An electric push rod protects itself against jams with a ball clutch. Please design the plate that the balls lock into. It must turn with the clutch shaft and let go at 2.1 N m in either direction, then catch again on reversal.

The datum is the rear end of the shaft's pinion, which the plate rests against; its teeth are 14.5 mm across the roots and 19 mm across the tips. From there a hexagon runs 2.9 mm rearward, 11.9 mm across flats, with its corners turned to 13 mm. The loose gear that carries the balls begins at 3.2 mm.

There are six hardened 7 mm balls, evenly spaced at 11 mm radius. Disc springs press them forward with about 200 N in all, trimmed by a nut, and can give way by 1.1 mm. While an operator holds the switch against a jam, the balls ratchet over the plate at about 700 rpm. It works in grease between −30 and +70 °C. Quantity: 20,000 a year.

Six cones hold the balls, and their slope sets the release. I make them 4 mm wide, sloping 30° from the face. Without friction 200 N would let go at 200 x tan 30° x 11 = 1.27 N m. Friction in cones and ball holes has to bring the rest, so the nut sets the final 2.1 N m on test. Symmetrical cones release alike both ways.

A seated ball sinks 0.6 mm into the plate, well within the springs' 1.1 mm.

The plate is blanked from 16MnCr5, the cones are spotted, and it is case hardened to 60 HRC against the ratcheting balls. The face that they ride on is ground afterwards.

At 2.9 mm thick it fills the hexagon's length and clears the gear by 0.3 mm. That leaves 1.7 mm of steel under the cone points. The 30 mm outside leaves 2 mm beyond the cones.

The hexagonal hole is 12 mm across flats, for 0.1 mm of play. Its corners have a 1.5 mm radius, which clears the shaft's turned corners and avoids sharp notches in hardening.

The model, in CadQuery:

```python
"""Detent plate."""

import math
import cadquery as cq

BALL_CIRCLE = 11
BALLS = 6
DETENT_D = 4
DETENT_SLOPE = 30
PLATE_D = 30
PLATE_T = 2.9
PLATE_AF = 12
DETENT_DEPTH = DETENT_D / 2 * math.tan(math.radians(DETENT_SLOPE))

bore = (
    cq.Workplane("XY")
    .polygon(6, PLATE_AF / math.cos(math.pi / 6))
    .extrude(PLATE_T)
    .edges("|Z")
    .fillet(1.5)
)

detent = cq.Solid.makeCone(
    DETENT_D / 2, 0, DETENT_DEPTH, cq.Vector(0, 0, 0), cq.Vector(0, 0, -1)
)
detents = (
    cq.Workplane("XY", origin=(0, 0, PLATE_T))
    .polarArray(BALL_CIRCLE, 0, 360, BALLS)
    .eachpoint(lambda loc: detent.moved(loc), useLocalCoordinates=True)
)

result = (
    cq.Workplane("XY")
    .circle(PLATE_D / 2)
    .extrude(PLATE_T)
    .cut(bore)
    .cut(detents)
)
```
